- Sled for one 2.5-inch drive (69.85 × 100.45 × 15, 160 g, 15 W), pushed into a server's front by hand.
- Datum: sled's underside z 0, front panel's face y 0, centre x 0.
- Rails: 79 apart; a lip above at z 18.2.
- Drive: underside z 1.5, front y 18, to meet its socket. M3 threads from below at x ±30.86, y 27.85 and 104.45.
- Lever: bore 4.7, 14.3 high, turning about x −33.5, y −2. Shut, its tail reaches out to x −42 at y 1.4 to 4.2. It needs a stop at 45° open, where the tail comes to x −34, y 7.3, and one behind its shut tip (x 20, y −1.2).
- Release button: bore 4.7, 14.6 high, about x 28, y 13. Its body, with a flat back at y 16.3, must not turn.
- Two status lamps shine forward at x 37.75, z 6 and 12.
- Flame-retardant; air at 35 °C and above.
- 8,000 a year.

Eight thousand a year pay for a mould, and a mould can put pivots, stops and walls into one piece. I choose PC-ABS V0 for its flame rating and stiffness.

- **Tray:** the floor is 1.5 thick and 78.4 wide, 0.3 mm from each rail. A 52 × 82 window under the drive saves material and leaves the screw strips. Side walls of 2 mm rise to z 18, 0.2 under the lip.
- **Screws:** four countersunk holes keep the heads out of the underside.
- **Pivots:** two posts of 4.6 mm carry lever and button. Each has a 1.7 mm hole for a self-tapping screw.
- **Stops:** one rib at 45° meets the open lever's tail, another stands 0.3 mm behind its shut tip. A low bar across the floor stops the drive and keeps the button's body from turning.
- **Lamps:** two 1.4 mm holes run through the pad's full 6 mm; holes only 2 deep would leave 4 mm of plastic in the light's way. The right wall starts at y 13, like the left one, because a wall carried on to the pad would block the holes from behind. So a light guide for each lamp can come forward through the 2.3 mm gap beside the drive, and bend 1.7 mm outward to its hole.

Walls, posts and ribs taper by 0.5° to leave the mould.

The model, in FreeCAD:

```python
"""Carrier."""

import math
import FreeCAD as App
import Part
from FreeCAD import Vector

SIDES = (-1, 1)
DRIVE, DRIVE_Y = (69.85, 100.45, 15), 18  # 2.5 inch drive
DRIVE_HOLES = [(s * 61.72 / 2, DRIVE_Y + DRIVE[1] - y) for s in SIDES for y in (14, 90.6)]
CARRIER_W, CARRIER_H, CARRIER_FLOOR, CARRIER_PIVOT, BUTTON_POST, FRONT_H = 39.2, 18, 1.5, (-33.5, -2), (28, 13), 14.6
LIGHT_HOLES = [(37.75, z) for z in (6, 12)]
HANDLE_STOP = (-33.15, 8.2)
DRAFT = math.tan(math.radians(0.5))

end = DRIVE_Y + DRIVE[1]
middle = (end - 7) / 2


def plate(y, width, length, radius):
    """Plate as thick as the floor, centred on (0, y), with round corners."""
    box = Part.makeBox(width, length, CARRIER_FLOOR, Vector(-width / 2, y - length / 2, 0))
    upright = [e for e in box.Edges if abs(e.tangentAt(e.FirstParameter).z) > 0.9]
    return box.makeFillet(radius, upright)


def drafted_box(x, y, width, length, height):
    """Box on the floor, centred on (x, y), that narrows upwards."""
    w, l, inset = width / 2, length / 2, height * DRAFT
    box = Part.makeWedge(-w, 0, -l, -l + inset, -w + inset, w, height, l, l - inset, w - inset)
    box.rotate(Vector(0, 0, 0), Vector(1, 0, 0), 90)
    box.translate(Vector(x, y, CARRIER_FLOOR))
    return box


def drafted_round(corners, radius, height):
    """Solid on the floor that narrows upwards; corners are (x, y, start angle, end angle), anticlockwise."""
    wires = []
    for z, r in ((0, radius), (height, radius - height * DRAFT)):
        arcs = [
            Part.makeCircle(r, Vector(x, y, CARRIER_FLOOR + z), Vector(0, 0, 1), start, stop)
            for x, y, start, stop in corners
        ]
        edges = []
        for arc, following in zip(arcs, arcs[1:] + arcs[:1]):
            line = Part.makeLine(arc.valueAt(arc.LastParameter), following.valueAt(following.FirstParameter))
            edges += [arc, line]
        wires.append(Part.Wire(edges))
    return Part.makeLoft(wires, True, True)


floor = plate(middle, 2 * CARRIER_W, end + 7, 1)
window = plate(middle + 10, 52, 82, 4)

# The left wall starts behind the lever's tail, the right one well behind the pad for the lights, so that light guides can reach its holes
wall_h = CARRIER_H - CARRIER_FLOOR
pad_x, pad_y = LIGHT_HOLES[0][0], -4
dx, dy = 2.9 / 2 - 1, 6 / 2 - 1
pad = drafted_round(
    [
        (pad_x + dx, pad_y - dy, -90, 0),
        (pad_x + dx, pad_y + dy, 0, 90),
        (pad_x - dx, pad_y + dy, 90, 180),
        (pad_x - dx, pad_y - dy, 180, 270),
    ],
    1,
    wall_h,
)
walls = [drafted_box(s * (CARRIER_W - 1), (end + 12) / 2, 2, end - 14, wall_h) for s in SIDES]

# stops the drive, and the button's turning
drive_stop = Part.makeBox(
    2 * (CARRIER_W - 1), 1.3, 3, Vector(-(CARRIER_W - 1), DRIVE_Y - 0.95 - 1.3 / 2, CARRIER_FLOOR)
)

posts = [
    Part.makeCone(2.3, 2.3 - FRONT_H * DRAFT, FRONT_H, Vector(x, y, CARRIER_FLOOR))
    for x, y in (CARRIER_PIVOT, BUTTON_POST)
]

reach = 5 * math.sqrt(0.5)
handle_stop = drafted_round(
    [
        (HANDLE_STOP[0], HANDLE_STOP[1], 135, 315),
        (HANDLE_STOP[0] + 2 * reach, HANDLE_STOP[1] + 2 * reach, -45, 135),
    ],
    2.5 / 2,
    4.5,
)
# the shut lever's tip meets this rib
rib = drafted_box(20.5, 3.1, 2.5, 8, 4.5)

part = floor.cut(window).multiFuse([pad, *walls, drive_stop, *posts, handle_stop, rib])

holes = [
    Part.makeCylinder(1.7 / 2, 8, Vector(x, y, CARRIER_FLOOR + FRONT_H - 8))
    for x, y in (CARRIER_PIVOT, BUTTON_POST)
]

# Holes for flush screws, countersunk 120 degrees from below
for x, y in DRIVE_HOLES:
    holes.append(Part.makeCylinder(3.3 / 2, CARRIER_H, Vector(x, y, 0)))
    holes.append(Part.makeCone(6 / 2, 0, 6 / 2 / math.tan(math.radians(120 / 2)), Vector(x, y, 0)))

# The light guides' holes run right through the pad
for x, z in LIGHT_HOLES:
    holes.append(Part.makeCylinder(1.4 / 2, 6, Vector(x, -7, z), Vector(0, 1, 0)))

for hole in holes:
    part = part.cut(hole)

result = part.removeSplitter()
Part.show(result)
```
